- Carries an air and signal socket inside the end of a hollow, turning spindle.
- Datum: the spindle's axis, at the floor of a round pocket 80 across and 25 deep. A disc with a 60 bore is fitted over its mouth later; the disc's face is 42 from the floor. The floor is a ledge round a 60 bore, with two M4 threads 69 apart.
- Socket: body 20 across, reaching back into the bore; flange 48 × 28, with two M4 screws 38 apart. It stands 18 forward of its mounting face, and must stay at least 15 behind the disc's face.
- Load: the hand force of plugging in. It turns slowly with the spindle.
- Workshop air with grinding dust. 200 a year.

The socket needs something to stand on across a 60 mm hole, with only a 10 mm ledge at each side. A flat strip does it: 79 × 32 mm with round ends, which drops into the 80 mm pocket and rests on the ledge.

It is 4 mm thick. The socket's front then lies 42 − 4 − 18 = 20 mm behind the disc's face, and the M4 threads for its flange have a full diameter of length, so no nuts are needed behind, where no hand reaches. The width leaves 2 mm beside the flange.

A 20.6 mm hole clears the body, and two 4.5 mm holes match the ledge's threads. Laser-cut S235, tumbled and zinc-plated, is the plain choice for so small a piece.

The model, in build123d:

```python
"""Socket bridge."""

from collections import namedtuple
from functools import cache
from math import cos, hypot, radians, sin
from build123d import *

SOCKET_ROOM = (80, 42)
PITCH = {3: 0.5, 4: 0.7, 5: 0.8, 6: 1, 8: 1.25, 10: 1.5, 12: 1.75, 16: 2, 20: 2.5}
CLEAR = {3: 3.4, 4: 4.5, 5: 5.5, 6: 6.6, 8: 9, 10: 11, 12: 13.5, 16: 17.5, 20: 22}


def polar(r, angle):
    return (r * cos(radians(angle)), r * sin(radians(angle)))


def circle_of(r, count, start=0):
    return [polar(r, start + 360 * k / count) for k in range(count)]


def level(z):
    return Plane.XY.offset(z)


Holes = namedtuple("Holes", "kind face spots d depth through head pitch")


def plain(face, spots, d, depth, head=None):
    """Through holes; head is a counterbore (diameter, depth) or a countersink (diameter, None)."""
    return Holes("plain", face, list(spots), d, depth, True, head, None)


def tapped(face, spots, d, depth, through=False, pitch=None):
    return Holes("tap", face, list(spots), d, depth, through, None, pitch or PITCH[d])


def pilot_of(holes):
    """Diameter and full depth of the drill that opens a hole."""
    if holes.kind == "tap":
        return round(holes.d - holes.pitch + 0.01, 1), holes.depth + 2.5 * holes.pitch
    return (holes.d - 0.2, holes.depth + 1.5) if holes.kind == "ream" else (holes.d, holes.depth)


def drill(*patterns):
    """Takes patterns of holes out of the part being built."""
    for holes in patterns:
        r, (pilot, deep) = holes.d / 2, pilot_of(holes)
        form = [(0, 0), (r, 0), (r, -holes.depth)]
        if holes.head:
            wide, sunk = holes.head
            form[1:2] = [(wide / 2, 0), (wide / 2, -sunk), (r, -sunk)] if sunk else [(wide / 2, 0), (r, r - wide / 2)]
        if holes.through:
            form.append((0, -holes.depth))
        else:
            form[-1:] = [form[-1], (pilot / 2, -holes.depth), (pilot / 2, -deep)] if holes.kind == "tap" else [(r, -deep)]
            form.append((0, -deep - 0.3 * pilot))
        cutter = turned(form)
        with Locations(*seats(holes, sunk=False)):
            add(cutter, mode=Mode.SUBTRACT)


def seats(holes, lift=0, sunk=True):
    """Where the heads of the screws bear."""
    deep = holes.head[1] or 0 if holes.head and sunk else 0
    return [holes.face.location * Pos(x, y, lift - deep) for x, y in holes.spots]


def section(points, rounds=(), radius=0):
    """A polygon, with the corners named in rounds filleted."""
    with BuildSketch() as sketch:
        Polygon(*points, align=None)
        if rounds:
            fillet([v for v in sketch.vertices() if any(hypot(v.X - x, v.Y - y) < 0.01 for x, y in rounds)], radius)
    face = sketch.sketch.face()
    return face if face.normal_at().Z > 0 else -face


def turned(profile, rounds=(), radius=0):
    with BuildPart() as part:
        revolve(Plane.XZ * section(profile, rounds, radius), Axis.Z)
    return part.part


BRIDGE_SCREWS = circle_of(34.5, 2)
BRIDGE_T = 4
SERVICE_BODY = 20
SERVICE_SCREWS = circle_of(19, 2)
BRIDGE_HOLES = plain(level(BRIDGE_T), BRIDGE_SCREWS, CLEAR[4], BRIDGE_T)
BRIDGE_SOCKET = {"socket": tapped(level(BRIDGE_T), SERVICE_SCREWS, 4, BRIDGE_T, True)}


@cache
def make_socket_bridge():
    with BuildPart() as part:
        with BuildSketch():
            SlotOverall(SOCKET_ROOM[0] - 1, 32)
            Circle(SERVICE_BODY / 2 + 0.3, mode=Mode.SUBTRACT)
        extrude(amount=BRIDGE_T)
        drill(BRIDGE_HOLES, *BRIDGE_SOCKET.values())
    return part.part


result = make_socket_bridge()
```
